This arm carries one motor of a quadcopter. Datum: aircraft centre, x along the arm, y across; sizes in mm.

- Two plates grip it over x < 60. M3 screws pass at (54, 0), (22, -9.5) and, in the front position, (37.8, 8.8). An M3 electronics screw at (21.6, 0) stays in place when the arm slides out along x.
- Other arms fill the quarters beyond |y| = x.
- Motor axis at (220, 0): four M3 x 8 screws from below on a 19 circle, at 45 degrees, into 5 of thread. Their heads may not stand proud. The shaft's end screw, with a 9 washer, must be reachable from below.
- A lead cover 11.6 wide is stuck on top from x = 82 to 182.

Load: 45 N upward at the motor. Thickness at most 8. The shop cuts metal plate but no carbon laminate. Every gram counts, and crashes are expected. We need 4,000 a year.

With carbon ruled out, I take 7075-T6 for its 500 MPa yield and cut the weight by pocketing. The arm is faced to 7.5 mm from 8 mm plate, pocketed from below, routed and anodised. The top stays flat for the lead cover.

The shank is 14 mm wide. Six bays leave a 1.2 mm skin, and side walls that thin from 4 mm to 1.2 mm toward the motor, as the bending moment falls. Zigzag ribs, 1 mm thick, resist twist. At the inner end of the bays, 45 N x 156 mm gives about 83 MPa.

The root flares to fill its quarter and has windows between the screws. A 3.4 mm slot, open toward the centre, lets the arm slide off the electronics screw.

Under the motor a recess 4 mm deep hides the screw heads and leaves 3.5 mm, so an 8 mm screw has 4.5 mm of thread. A 13 mm hole gives access to the shaft's end screw and its washer.

The part in build123d (millimetres):

```python
"""Arm."""

import math
from build123d import *

WHEELBASE = 440
ARM_REACH = WHEELBASE / 2
ARM_T, ARM_W = 7.5, 14
M3_CLEAR = 3.2
SIDE_FLARE_R, END_FLARE_R = 46, 60  # the arm roots sweep into their neighbours
ROOT_START, ROOT_GAP, ROOT_SLOT_W = 11, 0.1, 3.4
ARM_SCREWS = ((54, 0), (22, -9.5))  # along and across the arm
MOTOR_PCD = 19  # motor mount: 4 x M3 on a 19 circle
SHAFT_WINDOW_D = 13
MOTOR_PAD = ((-21, ARM_W / 2, 12), (-9, 12, 5), (-1, 10.5, 8), (7, 13.5, 6), (33, 0, 6))  # from the motor's axis: along, across, radius
TIP_WINDOW = ((12.5, 4.3, 1.7), (26.5, 0, 1.7))  # half, from the motor's axis
STACK_PITCH = 30.5  # flight stack and video transmitter: 30.5 x 30.5, M3
FRONT_POST = (-33, 20.5)
ARM_SKIN, ARM_POCKET_R = 1.2, 1.6
BAYS, BAYS_FROM, BAYS_TO, BAY_WALLS = 6, 64, 198, (4, 1.2)  # the walls thin toward the motor, with the bending moment
BAY_RIB_T, BAY_RIB_LEAN = 1, 50  # the ribs zigzag, against twist
PAD_POCKET = ((-20.8, 5.8), (-11.5, 9.3))  # half, from the motor's axis
SCREW_RECESS, MOTOR_SEAT_T = (20, 19.6), 3.5  # round the heads of the motor screws, and what is left under the motor
ROOT_WINDOWS = (
    ((12.6, 3.3), (33.5, 3.3), (33.5, 15), (24.6, 22), (12.6, 10.2)),
    ((26, 1.8), (26, -13.6), (37, -7), (47, -3), (47, 1.8)),
    ((12.6, -3.3), (12.6, -10.2), (18.2, -15.8), (18.2, -3.3)),
)
PLATE_POCKET_R = 2.2


def polar(r, angle):
    return r * math.cos(math.radians(angle)), r * math.sin(math.radians(angle))


def flipped(corners):
    return [(x, -y, r) for x, y, r in reversed(corners)]


def both_sides(half):
    return [*half, *flipped([c for c in half if c[1]])]


def rounded(points, r=PLATE_POCKET_R):
    return [(x, y, r) for x, y in points]


def from_motor(corners):
    return [(ARM_REACH + u, v, r) for u, v, r in corners]


def profile(corners):
    """A sketch through corners (x, y, radius), which faces +z."""
    corners = list(corners)
    if sum(a[0] * b[1] - a[1] * b[0] for a, b in zip(corners, corners[1:] + corners[:1])) < 0:
        corners.reverse()
    points, bends = [Vector(x, y) for x, y, _ in corners], []
    for k, (corner, (_, _, r)) in enumerate(zip(points, corners)):
        back, on = (points[k - 1] - corner).normalized(), (points[(k + 1) % len(points)] - corner).normalized()
        half = math.radians(back.get_angle(on)) / 2
        leg = r / math.tan(half)
        bends.append((corner + back * leg, r and corner + (back + on).normalized() * (r / math.sin(half) - r), corner + on * leg))
    with BuildSketch() as sketch:
        with BuildLine():
            for k, (start, middle, end) in enumerate(bends):
                Line(bends[k - 1][2], start)
                if corners[k][2]:
                    ThreePointArc(start, middle, end)
        make_face()
    return sketch.sketch


FRONT_POST_ON_ARM = ((FRONT_POST[1] - FRONT_POST[0]) / math.sqrt(2), -(FRONT_POST[0] + FRONT_POST[1]) / math.sqrt(2))
MOTOR_HOLES = [polar(MOTOR_PCD / 2, 45 + 90 * k) for k in range(4)]


def arm_pockets():
    """The bays along the shank, and the pocket in front of the motor."""
    def inside(x):
        return ARM_W / 2 - BAY_WALLS[0] + (BAY_WALLS[0] - BAY_WALLS[1]) * (x - BAYS_FROM) / (BAYS_TO - BAYS_FROM)

    def rib_face(k, way):
        """Of rib k, toward the motor (1) or the root (-1). The end walls stand square."""
        x, slope, half_rib = BAYS_FROM + k * (BAYS_TO - BAYS_FROM) / BAYS, 0, 0
        if 0 < k < BAYS:
            slope, half_rib = (-1) ** k * math.tan(math.radians(BAY_RIB_LEAN)), BAY_RIB_T / 2 / math.cos(math.radians(BAY_RIB_LEAN))
        ends = [(x + way * half_rib + side * slope * inside(x), side) for side in (way, -way)]
        return [(u, side * inside(u)) for u, side in ends]

    bays = [profile(rounded(rib_face(k, 1) + rib_face(k + 1, -1), ARM_POCKET_R)) for k in range(BAYS)]
    return [*bays, profile(both_sides(from_motor(rounded(PAD_POCKET, ARM_POCKET_R))))]


def screw_recess():
    with BuildSketch() as recess:
        with Locations((ARM_REACH, 0)):
            RectangleRounded(*SCREW_RECESS, PLATE_POCKET_R)
    return recess.sketch


half, gap = ARM_W / 2, ROOT_GAP * math.sqrt(2)
with BuildPart() as arm:
    with BuildSketch() as plan:
        # the root sweeps out on either side, and is trimmed to the quarter that is this arm's
        add(profile([(-half, half, 0), (-half, 2 * END_FLARE_R, 0), (half, 2 * END_FLARE_R, 0), (half, half, END_FLARE_R), *both_sides(from_motor(MOTOR_PAD)),
                     (half, -half, SIDE_FLARE_R), (half, -2 * SIDE_FLARE_R, 0), (-half, -2 * SIDE_FLARE_R, 0)]))
        Polygon((ROOT_START, ROOT_START - gap), (ROOT_START, gap - ROOT_START), (WHEELBASE, gap - WHEELBASE), (WHEELBASE, WHEELBASE - gap),
                align=None, mode=Mode.INTERSECT)
        SlotCenterToCenter(STACK_PITCH * math.sqrt(2), ROOT_SLOT_W, mode=Mode.SUBTRACT)  # clears the stack screw
        fillet([v for v in plan.vertices() if v.X < 30 and abs(v.Y) > 2 * ROOT_SLOT_W or v.X < ROOT_START + 1], 0.8)
        with Locations(*ARM_SCREWS, FRONT_POST_ON_ARM, *[(ARM_REACH + u, v) for u, v in MOTOR_HOLES]):
            Circle(M3_CLEAR / 2, mode=Mode.SUBTRACT)
        with Locations((ARM_REACH, 0)):
            Circle(SHAFT_WINDOW_D / 2, mode=Mode.SUBTRACT)
        add(profile(both_sides(from_motor(TIP_WINDOW))), mode=Mode.SUBTRACT)
        add([profile(rounded(window, ARM_POCKET_R)) for window in ROOT_WINDOWS], mode=Mode.SUBTRACT)
    extrude(amount=ARM_T)
    with BuildSketch():
        add(arm_pockets())
    extrude(amount=ARM_T - ARM_SKIN, mode=Mode.SUBTRACT)
    extrude(screw_recess(), ARM_T - MOTOR_SEAT_T, mode=Mode.SUBTRACT)

result = arm.part
```
